- Right-hand side panel of a robot's mast, above its cabinet.
- Datum: outer face of the mast's aluminium post, at the post's front edge and the cabinet lid's top; x rearward, z up.
- The post is 80 mm deep, with T-slots for M5 nuts at x = 20 and 60 over its whole height.
- The mast's top member ends at z = 560. A cap sheet lies on it, with its edge 29 mm inside the datum face.
- Cabinet lid: M4 threads at x = 20 and 60, 15 mm outside the datum face. The lid's edge is 27 mm outside.
- The back panel lies against x = 94. Its M4 screws come from behind, 18 mm inside the datum face, at z = 93, 303, 433, 485 and 518, and need threads.
- A strip of 1.5 mm sheet covers the post's front. It lies against x = 0, up to z = 561.5, with its edge 1.5 mm outside the datum face.
- It takes hands and knocks, and is in full view. 40 a year.

The post carries the load, so this is a skin that also has to close three edges. I cut it from 1.5 mm DC01 and bend a flange on each of them, with no welding, then powder coat it white.

The top flange turns in 30 mm over the mast's top member and meets the cap sheet with a 0.5 mm gap. The rear one also turns in 30 mm and holds five pressed-in M4 nuts, since 1.5 mm sheet is too thin to thread for a panel that comes off for service. The bottom flange turns out 24 mm on to the lid, 3 mm short of its edge, with two M4 screws.

Six M5 screws go into the post's T-slots, in three rows 220 mm apart, and keep the sheet from drumming. The bends have a 3 mm inside radius, which leaves soft outer edges for hands. At the top of the front edge a strip 55 mm high is cut back by 1.5 mm. That is a fault in a panel in full view: it leaves an open slot beside the sheet on the post's front, which shows the bare post, and nothing needs the room. The cut must go, so that the edge meets that sheet right up to the top, as it does below.

CAD program (build123d, mm):

```python
"""Mast side right.

The origin is on the floor between the robot's drive wheels, with y to the right; the brief's datum is at x = 77, y = 210, z = 627.
The left panel is built first, at -y, and then mirrored.
"""

from functools import cache
from math import dist
from build123d import *

DECK_Z = 230
SHEET = 1.5
MAST_X, MAST_DEPTH, MAST_EDGE_R = 77, 94, 3
POST_Y, POST_L, POST_A, POST_B = 190, 934, 80, 40  # 40 x 80 slot-8 profile
SLOT_X = (MAST_X + POST_B / 2, MAST_X + POST_A - POST_B / 2)
POST_OUT = POST_Y + POST_B / 2
POST_SEAT = 2
FOOT_T = 12
HEAD_T = 15
FOOT_TOP = DECK_Z + FOOT_T
HEAD_Z = FOOT_TOP + POST_L - 2 * POST_SEAT
MAST_TOP = HEAD_Z + HEAD_T + SHEET
SIDE_SCREW_Z = (675, 895, 1115)
REAR_SCREW_Z = (720, 930, 1060, 1112, 1145)
REAR_SCREW_Y = 192
MAST_LIP = 30
MAST_SEAM_H = 55
CAB_HALF = 237
CAB_TOP = 627
LID_SCREW_Y = 225
LID_MAST_SCREWS = [(x, LID_SCREW_Y) for x in SLOT_X]
CLEAR = {3: 3.4, 4: 4.5, 5: 5.5, 6: 6.6, 8: 9}
CLINCH = {4: (5.4, 7.9), 5: (6.4, 8.7)}
UP, DOWN, FRONT, REAR, LEFT, RIGHT = (0, 0, 1), (0, 0, -1), (-1, 0, 0), (1, 0, 0), (0, -1, 0), (0, 1, 0)
ON_BASE = (Align.CENTER, Align.CENTER, Align.MIN)
CUT = Mode.SUBTRACT


def aim(point, way, x_dir=None):
    """A place whose z points along way."""
    return Location(Plane(point, x_dir or ((0, 1, 0) if abs(way[0]) > 0.9 else (1, 0, 0)), way))


def block(xs, ys, zs, mode=Mode.ADD):
    with Locations((sum(xs) / 2, sum(ys) / 2, sum(zs) / 2)):
        Box(*(abs(b - a) for a, b in (xs, ys, zs)), mode=mode)


def boss(points, way, d, height, mode=Mode.ADD):
    with Locations(*[aim(p, way) for p in points]):
        Cylinder(d / 2, height, align=ON_BASE, mode=mode)


def drill(points, way, d, depth):
    boss(points, way, d, depth, CUT)


def flange(a, b, on, to, reach, t, r):
    """A right-angle bend and its leg. The wall's outer face ends on the line a to b, heading 'on'; the leg heads 'to', and is 'reach' long outside."""
    plane = Plane(a, on, Vector(on).cross(Vector(to)))
    with BuildSketch() as s:
        with BuildLine():
            CenterArc((0, r + t), r + t, -90, 90)
            Polyline((r + t, r + t), (r + t, reach), (r, reach), (r, r + t))
            CenterArc((0, r + t), r, -90, 90)
            Line((0, t), (0, 0))
        make_face()
    extrude(plane * s.sketch, amount=dist(a, b), dir=(Vector(b) - Vector(a)).normalized())


@cache
def make_mast_side_left():
    t, r = SHEET, MAST_EDGE_R
    y, back, low, high = -POST_OUT - t, MAST_X + MAST_DEPTH - r - t, CAB_TOP + r + t, MAST_TOP - r - t
    with BuildPart() as p:
        block((MAST_X, back), (y, -POST_OUT), (low, high))
        flange((MAST_X, y, high), (back - 1, y, high), UP, RIGHT, MAST_LIP, t, r)
        flange((back, y, low + 1), (back, y, high - 1), REAR, RIGHT, MAST_LIP, t, r)
        flange((MAST_X, -POST_OUT, low), (back - 1, -POST_OUT, low), DOWN, LEFT, CAB_HALF - 3 - POST_OUT, t, r)
        block((MAST_X, MAST_X + t), (y, 0), (MAST_TOP - MAST_SEAM_H, MAST_TOP), CUT)  # leaves a gap to the mast's front strip at the top
        drill([(x, y, z) for x in SLOT_X for z in SIDE_SCREW_Z], RIGHT, CLEAR[5], t)
        drill([(x, -v, CAB_TOP) for x, v in LID_MAST_SCREWS], UP, CLEAR[4], t)
        drill([(MAST_X + MAST_DEPTH, -REAR_SCREW_Y, z) for z in REAR_SCREW_Z], FRONT, CLINCH[4][0], t)
    return p.part


part = make_mast_side_left()

with BuildPart() as p:
    add(mirror(part, Plane.XZ, mode=Mode.PRIVATE))

result = p.part
```
